- Drives the hollow input of a robot's wrist reducer from a motor beside it.
- Mating pinion: 50 teeth, module 2, 20° pressure angle, 22 mm wide, 140 mm between axes.
- Reducer input: a 59.96 mm spigot 6 mm high, with six M6 threads on a 76 mm circle. A 50 mm cable tube passes through the centre.
- Room: a greased chamber 190 mm in diameter. From the input's face to the chamber's roof is 28 mm, screw heads included.
- The pinion brings 24 N m at most; this gear turns at up to 2,100 rpm and reverses with every move.
- One per robot, 300 robots a year. Our shop cannot grind tooth flanks.

A centre distance of 140 mm with a 50-tooth pinion of module 2 leaves 90 teeth. The gear is then 184 mm across and keeps 3 mm to the chamber's wall.

It is a plain ring, 20 mm wide. The pinion is wider, so small errors in height do not shorten the contact. M6 heads on top use 26 of the 28 mm available.

The tooth force is only 24 N m / 0.05 m = 480 N, about 27 MPa at the root. Wear and noise matter more, because the gear turns fast and reverses all day. I therefore take 16MnCr5, hobbed and case-hardened. Hardening distorts the teeth, so a gear shop grinds the flanks afterwards.

The 60 mm bore is ground and centres on the reducer's spigot. Six 6.6 mm holes take the screws. The tooth gaps are cut 0.12 mm wide of nominal for backlash.

CAD program (CadQuery, mm):

```python
"""Wrist gear."""

from math import acos, cos, degrees, pi, radians, sin, tan
import cadquery as cq

CLEAR = 6.6
module, teeth, face, bore, circle = 2, 90, 20, 60, 76
BACKLASH = 0.12
edge = 0.6


def polar(radius, angle):
    return radius * cos(radians(angle)), radius * sin(radians(angle))


def tooth_gaps(module, teeth, face):
    """The gaps of an involute wheel, 20 degrees, with a tooth on +x."""
    pitch = module * teeth / 2
    base, root, top = pitch * cos(radians(20)), pitch - 1.25 * module, pitch + 1.2 * module

    def half_gap(r):
        roll = acos(min(base / r, 1))
        return degrees((pi * module / 2 + BACKLASH) / (2 * pitch) + tan(roll) - roll - tan(radians(20)) + radians(20))

    radii = [root + (top - root) * k / 4 for k in range(5)]
    right = [polar(r, -half_gap(r)) for r in radii]
    left = [polar(r, half_gap(r)) for r in reversed(radii)]
    gap = (
        cq.Workplane("XY")
        .moveTo(*right[0])
        .spline(right[1:], includeCurrent=True)
        .lineTo(*left[0])
        .spline(left[1:], includeCurrent=True)
        .close()
        .extrude(face)
        .val()
    )
    return cq.Workplane("XY").polarArray(0, 180 / teeth, 360, teeth).eachpoint(lambda loc: gap.moved(loc))


wheel = (
    cq.Workplane("XY")
    .circle(module * (teeth + 2) / 2)
    .circle(bore / 2)
    .extrude(face)
    .faces("|Z")
    .edges()
    .chamfer(edge)
)

# screw holes
wheel = (
    wheel.faces(">Z")
    .workplane(origin=(0, 0, face))
    .polarArray(circle / 2, 0, 360, 6)
    .hole(CLEAR)
)

result = wheel.cut(tooth_gaps(module, teeth, face))
```
